The floating front end of a tapping chuck holds an ER20 collet and nut (ISO 15488, M25x1.5) and slides 0.5 mm each way in a 19 mm bore. All positions are measured back from its mouth. The bore runs from 24 to 54.5 mm, and the nut covers the first 10.5 mm; setters tighten it to 35 Nm. At 42 mm, three 7 mm balls centred on a 9.3 mm radius drive the part with 42 Nm, and midway between them three 4 x 10 mm dowels stand out to 14.8 mm radius. Two 1.5 mm O-rings keep the balls' grease in: one at 30 mm in a groove of the part, one at 50 mm in the wall of the bore. A hollow M8x1 screw seats its 10 mm head at 27 mm and travels 3.7 mm forward; its 5.9 mm tail has a 1 mm O-ring at 45.5 mm. From the rear, a fixed 3.95 mm pipe reaches in to 48.5 mm with coolant at 80 bar. We need 1,500 a year.

Balls and collet need hard surfaces on a tough core: 16MnCr5, turned from bar, milled, case hardened with the threads masked, then ground. Journal and 8 degree cone are ground on one axis so that the tap runs true. The journal is 18.99 mm, for 0.01 mm of play.

Each ball track is a gothic arch of 3.7 mm radius, straight for 0.5 mm each way, with a relief along its floor where the grinding point runs out. That floor still leaves 2.4 mm over the screw's 6 mm bore. The dowel holes stop at 4.8 mm radius.

Flats 22 mm across, behind the nut, take a spanner, so the tightening torque stays out of the balls. A 20 degree lead-in with a rounded edge brings the screw's O-ring from the 7 mm thread core into its bore. The pipe's seal sits in a groove in a 4 mm bore, where 80 bar pushes with only 100 N.

CAD program (CadQuery, mm):

```python
"""Nose. z = 0 is its mouth and z runs forward, so places behind the mouth are negative.
BALL_AT and NOSE_AT are measured forward from the chuck's face on the spindle, 82 mm behind the mouth."""

from math import cos, radians, sin, tan
import cadquery as cq

EDGE = 0.4
LEAD, LEAD_L = 0.4, 1.1  # 20 degree lead-in for O-rings
BIG_GLAND = 1.2
BIG_GLAND_W = 2
GLAND = 0.75
GLAND_W = 1.4
GUIDE_D = 19
GUIDE_PLAY = 0.01
BALLS, BALL_AT, DRIVE_BALL, DRIVE_BALL_R = 3, 40, 7, 9.3  # R: from the axis
TRACK_R, TRACK_ANGLE, TRACK_RUN = 3.7, 45, 0.5
TRACK_RELIEF_D, TRACK_RELIEF_DEPTH = 4, 3.9  # run-out for the grinding point along a track's floor, below the ball's centre
PIN_D = 4
PIN_AT = 4.8
PIN_PLAY = 0.02
NOSE_AT, NOSE_L = 82, 53.5
ER_D, ER_ANGLE, ER_BORE, ER_DEPTH = 20, 8, 12.5, 27
THREAD_D = 25
THREAD_L = 13.5
THREAD_EDGE = 1
THREAD_RELIEF_D, THREAD_RELIEF_W, RELIEF_RAMP = 22.6, 3, 1
COLLAR_L, COLLAR_CONE, NOSE_FLATS, FLATS_END = 7.5, 2, 22, 15.2
GUIDE_SEAL_AT, STEM_SEAL_AT = 31, 52.2  # behind the mouth
SCREW_TAP_DEPTH, SCREW_DRILL_DEPTH, TAIL_BORE, TAIL_DEPTH = 37.8, 39.4, 6, 47.5
TAIL_LEAD_ANGLE, TAIL_LEAD_R = 20, 1  # leads the screw's O-ring from the thread's core into its bore
SCREW_D = 8
SCREW_PITCH = 1
PIPE_D = 4
TRACK_SIDE, TRACK_LIFT = ((TRACK_R - DRIVE_BALL / 2) * f(radians(TRACK_ANGLE)) for f in (cos, sin))
JOURNAL_D, JOURNAL_END = GUIDE_D - GUIDE_PLAY, -THREAD_L - COLLAR_L - COLLAR_CONE
ER_RUNOUT = -(ER_D - ER_BORE) / 2 / tan(radians(ER_ANGLE))
SCREW_CORE_D = SCREW_D - SCREW_PITCH
TAIL_LEAD_END = SCREW_DRILL_DEPTH + (SCREW_CORE_D - TAIL_BORE) / 2 / tan(radians(TAIL_LEAD_ANGLE))


def turn(*corners):
    """Revolves a section given as (diameter, z) corners."""
    return (cq.Workplane("XZ").polyline([(d / 2, z) for d, z in corners]).close()
            .revolve(360, (0, 0, 0), (0, 1, 0)))


def recess(d0, d1, z, width):
    """The cutter for a groove or bore between diameters d0 and d1, from z onward."""
    return turn((d0, z), (d1, z), (d1, z + width), (d0, z + width))


def radial(angle, r, z):
    """A plane r from the axis that faces outward; its x runs along the axis."""
    x, y = cos(radians(angle)), sin(radians(angle))
    return cq.Plane(origin=(x * r, y * r, z), xDir=(0, 0, 1), normal=(x, y, 0))


TOP = 180
DRIVE_ANGLES = [TOP + k * 360 / BALLS for k in range(BALLS)]
CUSHION_ANGLES = [a + 180 for a in DRIVE_ANGLES]


def track_cutter():
    """A ball track round a ball at the origin, open toward +z: two arcs and a relief in its floor, straight along x, with round ends."""
    section = (
        cq.Sketch()
        .push([(-TRACK_SIDE, TRACK_LIFT)]).circle(TRACK_R)
        .push([(TRACK_SIDE, TRACK_LIFT)]).circle(TRACK_R, mode="i")
        .push([(0, TRACK_LIFT + TRACK_R / 2)]).rect(2 * (TRACK_R - TRACK_SIDE), TRACK_R)
        .push([(0, TRACK_RELIEF_D / 2 - TRACK_RELIEF_DEPTH)]).circle(TRACK_RELIEF_D / 2)
        .reset()
        .clean()
    )
    half = section.copy().push([(2 * TRACK_R, 0)]).rect(4 * TRACK_R, 8 * TRACK_R, mode="i").reset()
    end = (cq.Workplane("YZ").placeSketch(half).revolve(180, (0, 0, 0), (0, 1, 0))
           .translate((-TRACK_RUN, 0, 0)))
    return (cq.Workplane("YZ").placeSketch(section).extrude(TRACK_RUN, both=True)
            .union(end)
            .union(end.rotate((0, 0, 0), (0, 0, 1), 180)))


ramp, relief_end = (THREAD_D - THREAD_RELIEF_D) / 2, THREAD_RELIEF_W - THREAD_L
nose = turn((0, -NOSE_L), (JOURNAL_D - 2 * LEAD, -NOSE_L), (JOURNAL_D, LEAD_L - NOSE_L), (JOURNAL_D, JOURNAL_END),
            (THREAD_D, JOURNAL_END + COLLAR_CONE), (THREAD_D, -THREAD_L), (THREAD_RELIEF_D, RELIEF_RAMP - THREAD_L),
            (THREAD_RELIEF_D, relief_end), (THREAD_D, relief_end + ramp), (THREAD_D, -THREAD_EDGE),
            (THREAD_D - 2 * THREAD_EDGE, 0), (0, 0))

# collet cone, thread of the length screw, lead-in and bore for its tail, bore for the pipe
nose = (
    nose
    .cut(turn((0, 0), (ER_D, 0), (ER_BORE, ER_RUNOUT), (ER_BORE, -ER_DEPTH), (0, -ER_DEPTH)))
    .cut(recess(0, SCREW_D, -SCREW_TAP_DEPTH, SCREW_TAP_DEPTH))
    .cut(turn((0, 0), (SCREW_CORE_D, 0), (SCREW_CORE_D, -SCREW_DRILL_DEPTH), (TAIL_BORE, -TAIL_LEAD_END),
              (TAIL_BORE, -TAIL_DEPTH), (0, -TAIL_DEPTH)))
    .edges(cq.selectors.BoxSelector((-1, -1, -TAIL_LEAD_END - 0.1), (1, 1, -TAIL_LEAD_END + 0.1)))
    .fillet(TAIL_LEAD_R)
    .cut(turn((0, -NOSE_L), (PIPE_D + 2 * EDGE, -NOSE_L), (PIPE_D, EDGE - NOSE_L), (PIPE_D, 0), (0, 0)))
    .cut(recess(GUIDE_D - 2 * BIG_GLAND, GUIDE_D, -GUIDE_SEAL_AT, BIG_GLAND_W))
    .cut(recess(0, PIPE_D + 2 * GLAND, -STEM_SEAL_AT, GLAND_W))
)

track = track_cutter().val()
for a in DRIVE_ANGLES:
    nose = nose.cut(cq.Workplane(obj=track.moved(radial(a, DRIVE_BALL_R, BALL_AT - NOSE_AT).location)))
for a in CUSHION_ANGLES:
    nose = nose.cut(cq.Workplane(radial(a, GUIDE_D / 2, BALL_AT - NOSE_AT))
                    .circle((PIN_D + PIN_PLAY) / 2).extrude(-(GUIDE_D / 2 - PIN_AT)))

# spanner flats with a 45 degree run-out
flat = (
    cq.Workplane("XZ")
    .polyline([(NOSE_FLATS / 2, JOURNAL_END), (NOSE_FLATS / 2 + 2, JOURNAL_END), (NOSE_FLATS / 2 + 2, 2 - FLATS_END),
               (NOSE_FLATS / 2, -FLATS_END)])
    .close()
    .extrude(THREAD_D, both=True)
)
nose = nose.cut(flat).cut(flat.mirror("YZ"))

result = nose
```
